A jaw of a small bolt cutter, 4 mm thick with a 7 mm hole, rocks through 9.6° on this pin, which also ties together the two 3 mm steel straps on either side of the jaw. The straps have 6 mm holes and must end up fixed to the pin, while the jaw stays free even though pin lengths scatter by about 0.11 mm; the jaw pulls sideways with up to 10.2 kN. The tool may reach 10 mm from the jaw's middle plane on either side, and it takes 200,000 pins a year.

The pin has to clamp two plates and leave a third free, so it gets two shoulders. A 6.9 mm journal, 4.15 mm long, spaces the straps, and a 6 mm tenon goes through each. However hard the ends are spun, the jaw keeps 0.15 mm of end play, more than the scatter in length.

Each tenon sees 5.1 kN over 28 mm², or 180 MPa in shear. The journal is pressed with 10,200 / (6.9 × 4) = 370 MPa while it turns, so it gets an induction-hardened skin. The tenons stay soft for spinning.

23MnB4 heading wire suits both, and cold heading makes the steps without cutting. The finished domes are 8 mm wide and 2.8 mm high above, and 8.5 and 1.7 mm below, so the taller one ends 7.9 mm from the middle plane.

CAD program (FreeCAD, mm):

```python
"""Strap rivet."""

import FreeCAD as App
import Part
from FreeCAD import Vector

JAW_T = 4
PIVOT_D = 7
RIVET_PLAY = 0.1
STRAP_T = 3
STRAP_GAP = JAW_T + 0.15  # keeps the jaw in line between the straps, and leaves it free on the shortest rivet
STRAP_TENON = 6
STRAP_RIVET = (PIVOT_D, STRAP_TENON, STRAP_GAP + 2 * STRAP_T, STRAP_T, STRAP_T, 8, 2.8)
RIM = 0.5
SET_SPREAD, SET_H = 2.5, 1.7  # the head underneath; both heads are spun on, once the straps are in place


def rivet_head(z, d, h):
    """A round head that stands on z."""
    rim = z + (RIM if h > 0 else -RIM)
    rise = z + h - rim
    radius = ((d / 2) ** 2 + rise**2) / (2 * rise)  # negative for a head that points down
    ball = Part.makeSphere(abs(radius), Vector(0, 0, z + h - radius))
    blank = Part.makeCylinder(d / 2, abs(h) + 1, Vector(0, 0, z), Vector(0, 0, h))
    return blank.common(ball)


def rivet(hole, tenon, grip, below, above, head_d, head_h):
    pin = Part.makeCylinder(tenon / 2, grip, Vector(0, 0, -grip / 2))
    shoulder = Part.makeCylinder(
        (hole - RIVET_PLAY) / 2, grip - below - above, Vector(0, 0, -grip / 2 + below)
    )
    return pin.multiFuse([
        shoulder,
        rivet_head(grip / 2, head_d, head_h),
        rivet_head(-grip / 2, tenon + SET_SPREAD, -SET_H),
    ]).removeSplitter()


result = rivet(*STRAP_RIVET)
Part.show(result)
```
